- Hollow right-angle link between two joints of a hand-guided master arm; wires run inside. The neighbouring tubes are 40 across.
- Datum: the crossing of its two axes, x and y.
- Y end, seam at y 37: takes a joint housing, 28 across and reaching 31.4 in from the seam, with a 37 flange seated 2 deep. Four M2 on a 32.2 circle; 2.5 dowel at radius 16.25, inside the bend, midway between two screws.
- X end, seam at x 32: takes a 24 shaft flange whose face lies 7.4 in. Four M2.5 on a 20 circle, driven from inside; dowel at radius 10, midway between two screws. A 14 cable bush with a 2.6 key must not turn.
- There the next joint's 37 flange or ring reaches 3 to 3.2 past the seam. Its lug (radius 16.25, 4.3 wide, 30° between end centres) reaches 5.4 to 5.6 and must stop at ±124° from +y, the inside of the bend, with 6.5 N m.
- A standard 2 mm cover closes the bend's outside up to 22 along both legs, with a 1.5 lip at the X leg and an M2 screw at y 25.4.
- 200 a year.

The screws at the X end can only be driven from inside, so the link is designed round its opening. Both bores run straight through the crossing and out on the bend's outer side, which lets in the cutters as well as the screwdriver. That makes the part millable from 6061-T6 billet, with no casting tool to pay for at 200 a year. It is anodised black.

The outside is a 40 tube on a 23 bend radius. The 37 recess at the Y end leaves 1.5 of wall. At the X end a web carries the shaft, 2.6 thick under the screw heads, with a 30 bore behind it.

The stop is a groove in the web, 4.6 wide and 2.4 deep. For ±124° it leaves 67° of solid metal between its ends. 6.5 N m at 16.25 is 400 N, on 4.3 x 2 of contact: 47 MPa.

A shallow groove in the rim takes the cover's lip, and a pocket its screw tab.

CAD program (build123d, mm):

```python
"""Wrist bend."""

import functools
import math
from build123d import *

TRAVEL = {"base": 175, "shoulder": 130, "elbow": 135, "forearm": 175, "wrist": 124, "handle": 360}
JOINTS = list(TRAVEL)
TUBE_D = 40
BEND_R = 23
SEAM = 0.2
WEB_LEG = 32  # the leg that is screwed to a joint's shaft
WEB_TURN = {"base": -90, "forearm": 180}  # of a web about its axis
WRIST_SEAT_LEG = 37
TUBE_BORE = 30
LEAD_IN = 0.3
COVER_END = 22
COVER_CORNER = 3
COVER_GAP = 0.1
COVER_WALL = 2
TAB_W, TAB_SCREW_Y, TAB_ROOT_R = 5.6, 25.4, 1.2
LIP_GROOVE_R, LIP_GROOVE_W, LIP_GROOVE_DEPTH, LIP_GROOVE_ARC = 17.5, 3, 1.7, 90
PITCH = {1.6: 0.35, 2: 0.4, 2.5: 0.45, 3: 0.5, 4: 0.7}
CLEAR = {1.6: 1.8, 2: 2.2, 2.5: 2.7, 3: 3.4}
PAST_THREAD = 1  # drilled beyond a blind thread
SEAT_D, SEAT_DEPTH, SEAT_BORE, SEAT_THREAD = 37, 2, 28.4, 4
FLANGE_TOP = 3
FLANGE_PCD, SCREW_PCD = 32.5, 32.2  # of the stop lug and the dowel, and of the four screws
SHAFT_FLANGE_D = 24
SHAFT_FLANGE_T = 4
SHAFT_PCD = 20
SKIRT_D, WEB_BACK, WEB_HOLE = 37.5, 10, 12
DOWEL_HOLE = 2.55
SEAT_DOWEL_DEPTH = 3.6
SHIM_T = 0.4
SHAFT_FLANGE_Z = FLANGE_TOP + SHIM_T
WEB_FACE, WEB_SEAT = SHAFT_FLANGE_Z, SHAFT_FLANGE_Z + SHAFT_FLANGE_T
BUSH_FLANGE_D = 14
BUSH_FLANGE_T = 1
BUSH_PLAY = 0.2
BUSH_KEY_W = 3
BUSH_KEY_R = 8
LUG_W = 4.3
LUG_ARC = 30
STOP_GROOVE_W = 4.6
STOP_GROOVE_DEPTH = 2.4
RING_Z = {"base": [3.2], "forearm": [3.2], "handle": [-1.8, 0.8]}
RING_T = 2.4
RING_TRAVEL = (TRAVEL["handle"] - TRAVEL["wrist"]) / 2  # so that wrist and handle have the same groove
RING_COUNT = {j: len(RING_Z.get(j, [])) for j in JOINTS}
GROOVE_TRAVEL = {j: TRAVEL[j] - RING_COUNT[j] * RING_TRAVEL for j in JOINTS}


def polar(radius, angle):
    return radius * math.cos(math.radians(angle)), radius * math.sin(math.radians(angle))


def four(pcd):
    """Four places on the diagonals."""
    return [polar(pcd / 2, 45 + 90 * i) for i in range(4)]


def seat_end(leg):
    """The joint's frame at the end of a bend's leg along y; its dowel lies on the inside of the bend."""
    return Plane((0, leg, 0), x_dir=(-1, 0, 0), z_dir=(0, 1, 0)).location


def web_end(leg, joint):
    """The joint's frame at the end of a bend's leg along x."""
    return Plane((leg, 0, 0), x_dir=(0, 1, 0), z_dir=(-1, 0, 0)).location * Rot(0, 0, WEB_TURN.get(joint, 0))


def turned(points):
    """A solid of revolution about z from (radius, z) corners."""
    with BuildPart() as part:
        with BuildSketch(Plane.XZ):
            Polygon(*points, align=None)
        revolve(axis=Axis.Z)
    return part.part


def tapped(d, depth):
    """A blind tapped hole from z = 0 downward."""
    core = (d - PITCH[d]) / 2
    return turned([(0, 0), (0, -depth - PAST_THREAD - 0.6 * core), (core, -depth - PAST_THREAD), (core, -depth), (d / 2, -depth), (d / 2, 0)])


def reamed(d, depth):
    """A blind reamed hole from z = 0 downward."""
    core, drilled = round(d - 0.2, 1) / 2, depth + 0.6
    return turned([(0, 0), (0, -drilled - 0.36 * core), (core, -drilled), (core, -depth), (d / 2, -depth), (d / 2, 0)])


def arc_slot(radius, width, arc):
    with BuildSketch() as slot:
        with BuildLine(mode=Mode.PRIVATE) as path:
            CenterArc((0, 0), radius, -arc / 2, arc)
        SlotArc(path.wire(), width)
    return slot.sketch


@functools.cache
def seat_room(bore_l):
    """What a link loses to take a joint's housing: pilot recess, bore, four M2 threads and the dowel's hole."""
    r, face, dowel = SEAT_D / 2, -SEAM / 2, reamed(DOWEL_HOLE, SEAT_DOWEL_DEPTH)
    with BuildPart() as room:
        add(turned([(0, 0), (0, -bore_l), (SEAT_BORE / 2, -bore_l), (SEAT_BORE / 2, -SEAT_DEPTH), (r, -SEAT_DEPTH), (r, face - LEAD_IN), (r + LEAD_IN, face), (r + LEAD_IN, 0)]))
        thread = tapped(2, SEAT_THREAD)
        with Locations(*[(x, y, -SEAT_DEPTH) for x, y in four(SCREW_PCD)]):
            add(thread)
        with Locations((-FLANGE_PCD / 2, 0, -SEAT_DEPTH)):
            add(dowel)
    return room.part


def stop_arc(travel):
    """The arc between the centres of a stop groove's ends."""
    return LUG_ARC + 2 * (travel - math.degrees((STOP_GROOVE_W - LUG_W) / FLANGE_PCD))


def web_groove(joint):
    """The height of a web's face, and the middle and arc of its groove. A single ring lies in the skirt, and its lug is opposite the housing's."""
    single = RING_COUNT[joint] == 1
    return WEB_FACE + RING_T * single, 180 * single, stop_arc(GROOVE_TRAVEL[joint])


@functools.cache
def web_room(joint, bore_l):
    """What a link loses to be screwed to a joint's shaft: dust skirt, stop groove, pilot recess, room for the bush and its key, holes and the bore behind the web."""
    face, middle, arc = web_groove(joint)
    r, groove, bush, bush_z = SHAFT_FLANGE_D / 2, arc_slot(FLANGE_PCD / 2, STOP_GROOVE_W, arc), BUSH_FLANGE_D / 2 + BUSH_PLAY, WEB_SEAT + BUSH_FLANGE_T + BUSH_PLAY
    with BuildPart() as room:
        add(turned([(0, 0), (SKIRT_D / 2, 0), (SKIRT_D / 2, face), (r + LEAD_IN, face), (r, face + LEAD_IN), (r, WEB_SEAT), (bush, WEB_SEAT), (bush, bush_z), (WEB_HOLE / 2, bush_z),
                    (WEB_HOLE / 2, WEB_BACK), (TUBE_BORE / 2, WEB_BACK), (TUBE_BORE / 2, bore_l), (0, bore_l)]))
        with BuildSketch(Plane.XY.offset(face)):
            add(groove, rotation=middle)
        extrude(amount=STOP_GROOVE_DEPTH)
        with BuildSketch(Plane.XY.offset(WEB_SEAT)):
            SlotCenterPoint((-BUSH_KEY_R / 2, 0), (0, 0), BUSH_KEY_W)
        extrude(amount=bush_z - WEB_SEAT)
        with BuildSketch(Plane.XY.offset(WEB_SEAT)):
            with Locations(*four(SHAFT_PCD)):
                Circle(CLEAR[2.5] / 2)
            with Locations((SHAFT_PCD / 2, 0)):
                Circle(DOWEL_HOLE / 2)
        extrude(amount=WEB_BACK - WEB_SEAT)
    return room.part


def quarter_bend(radius):
    """A quarter torus from the x axis to the y axis."""
    with BuildPart() as bend:
        with BuildSketch(Plane((BEND_R, 0, 0), x_dir=(0, 1, 0), z_dir=(1, 0, 0))):
            Circle(radius)
        revolve(axis=Axis((BEND_R, BEND_R, 0), (0, 0, -1)), revolution_arc=90)
    return bend.part


def cover_outline(inset):
    """The cover as seen on the plane of its bend."""
    end, far = COVER_END - inset, -TUBE_D
    with BuildSketch() as outline:
        Polygon((far, far), (end, far), (end, end), (far, end), align=None)
        with Locations((COVER_END, COVER_END)):
            Circle(COVER_END + inset, mode=Mode.SUBTRACT)
        fillet([v for v in outline.vertices() if min(v.X, v.Y) > -1], COVER_CORNER - inset)
    return outline.sketch


def tab_outline(inset):
    """The cover's tab as seen along its screw: the sketch's x is the bend's y."""
    end, half = COVER_END - inset, TAB_W / 2 + COVER_GAP - inset
    with BuildSketch() as outline:
        with Locations((end - 1, 0)):
            Rectangle(2, TAB_W + 6)
        with Locations((TAB_SCREW_Y, 0)):
            Circle(half)
            Rectangle(TAB_SCREW_Y - end, 2 * half, align=(Align.MAX, Align.CENTER))
        fillet([v for v in outline.vertices() if abs(v.X - end) < 0.01 and abs(v.Y) < half + 0.01], TAB_ROOT_R + inset)
    return outline.sketch


TAB_PLANE = Plane.YZ.offset(COVER_WALL - TUBE_D / 2)  # where the tab bears


@functools.cache
def cover_room():
    """What a bend loses to its cover: the opening, the tab's pocket and thread, and the lip's groove."""
    opening, tab, groove = cover_outline(0), tab_outline(0), arc_slot(LIP_GROOVE_R, LIP_GROOVE_W, LIP_GROOVE_ARC)
    with BuildPart() as room:
        extrude(opening, amount=TUBE_D, both=True)
        with BuildSketch(TAB_PLANE):
            add(tab)
        extrude(amount=-2 * COVER_WALL)
        with BuildSketch(TAB_PLANE):
            with Locations((TAB_SCREW_Y, 0)):
                Circle(1)
        extrude(amount=5)
        with BuildSketch(Plane.YZ.offset(COVER_END)):
            add(groove, rotation=180)
        extrude(amount=LIP_GROOVE_DEPTH)
    return room.part


seat_leg = WRIST_SEAT_LEG
web_leg = WEB_LEG
joint = "wrist"

skin, cover, seat, web = quarter_bend(TUBE_D / 2), cover_room(), seat_room(seat_leg + TUBE_D / 2), web_room(joint, web_leg + TUBE_D / 2)
with BuildPart() as link:
    add(skin)
    with BuildSketch(Plane.YZ.offset(BEND_R)):
        Circle(TUBE_D / 2)
    extrude(amount=web_leg - SEAM / 2 - BEND_R)
    with BuildSketch(Plane.XZ.offset(-BEND_R)):
        Circle(TUBE_D / 2)
    extrude(amount=BEND_R - seat_leg + SEAM / 2)
    add(cover, mode=Mode.SUBTRACT)
    add(seat_end(seat_leg) * seat, mode=Mode.SUBTRACT)
    add(web_end(web_leg, joint) * web, mode=Mode.SUBTRACT)

result = link.part
```
